- What it does: it is the pivot of a pair of scissors, and keeps the blades pressed together for life with no adjustment on the line.
- Datum: the plane where the blades touch, on the pivot axis; z up.
- Blades: one above, one below, each 1.8 ± 0.01 mm thick, with a 4.1 mm hole. Both turn.
- On the upper blade sits a disc spring, 8 × 4.2 × 0.3 mm, 0.55 mm high when free. It gives 35 N at 0.04 mm of squeeze, 95 N at 0.14 and 140 N at 0.24, and is flat at 0.25. At least 30 N is needed.
- Behind the lower blade: a washer, 7 × 3.2 × 0.5 mm.
- A plastic cap snaps over the top. Its bore is 8.6 mm and should grip by 0.1 mm. Its lugs reach in to an 8.0 mm circle and hook under a rim at z = 2.71; its roof is at z = 3.51.
- Side load: up to 1,650 N between the blades, in rare abuse.
- Indoor use, damp hands. 500,000 a year.

Length sets the spring, so the rivet has a shoulder. From the underside of the head to the washer's seat it measures 4.01 mm, which leaves the spring 0.41 mm high: 0.14 mm of squeeze, 95 N. With 0.08 mm of error on the shoulder and 0.01 on each blade, the squeeze stays between 0.04 and 0.24 mm, so a spring of nominal height gives at least 35 N and isn't yet flat.

The shank is 4.0 mm and solid through both blades: 1,650 / 12.6 = 131 MPa in shear, a little over the yield of soft 304 but under half of what breaks it. Below them it steps down to a 3.1 mm stem with a 2 mm bore, whose thin wall rolls over the washer with little force.

A 6 mm collar bears on the spring and leaves room for the cap's lugs under the 8.7 mm rim. The rim is trimmed square underneath, so the lugs hold.

Stainless 304 resists damp and is ductile enough to be cold headed from wire and rolled. Apart from the trimmed ring, the head takes about 4.8 mm of 4 mm wire, a short upset.

The part in CadQuery (millimetres):

```python
"""Rivet. As set, with its origin between the blades."""

import cadquery as cq

BLADE_T = 1.8
PIVOT_HOLE = 4.1
SPRING_H = 0.41
WASHER_HOLE = 3.2
WASHER_T = 0.5
RIVET_D, STEM_D = PIVOT_HOLE - 0.1, WASHER_HOLE - 0.1  # in the blades, and in the washer
RIVET_BORE, BORE_Z = 2, -BLADE_T  # the rivet is solid through both blades
HEAD_D, HEAD_H, HEAD_CHAMFER = 8.7, 1.3, 0.3
COLLAR_D, COLLAR_H = 6, 0.5  # the collar makes room for the cap's lugs
TAIL_D, TAIL_H = 4.6, 0.55
RIVET_R, ROOT_R, ROLL_R = 0.25, 0.1, 0.6  # radii of its edges, under its head and inside the rolled tail
HEAD_Z, WASHER_Z = BLADE_T + SPRING_H, -BLADE_T - WASHER_T
SHOULDER = [(STEM_D / 2, -BLADE_T, 0), (RIVET_D / 2, -BLADE_T, ROOT_R)]
COLLAR = [(RIVET_D / 2, HEAD_Z, ROOT_R), (COLLAR_D / 2, HEAD_Z, RIVET_R), (COLLAR_D / 2, HEAD_Z + COLLAR_H, ROOT_R)]
BORE = [(0, BORE_Z, 0), (RIVET_BORE / 2, BORE_Z, RIVET_R)]


def rounded(corners):
    """A flat face within the corners, each rounded to its radius."""
    points = [c[:2] for c in corners]
    sketch = cq.Sketch().polygon(points + points[:1])
    for x, y, radius in corners:
        if radius:
            sketch = sketch.reset().vertices(cq.NearestToPointSelector((x, y, 0))).fillet(radius)
    return sketch.reset()


def head():
    """The rivet's outline from its shoulder up. The rim is trimmed, which leaves a square edge for the cap."""
    rim, top = HEAD_D / 2, HEAD_Z + HEAD_H
    return [
        *SHOULDER,
        *COLLAR,
        (rim, HEAD_Z + COLLAR_H, 0),
        (rim, top - HEAD_CHAMFER, 0),
        (rim - HEAD_CHAMFER, top, 0),
        (0, top, 0),
    ]


end = WASHER_Z - TAIL_H
tail = [(RIVET_BORE / 2, end, ROLL_R), (TAIL_D / 2, end, RIVET_R), (TAIL_D / 2, WASHER_Z, 0), (STEM_D / 2, WASHER_Z, 0)]
rivet = cq.Workplane("XZ").placeSketch(rounded(BORE + tail + head())).revolve(360, (0, 0, 0), (0, 1, 0))

result = rivet
```
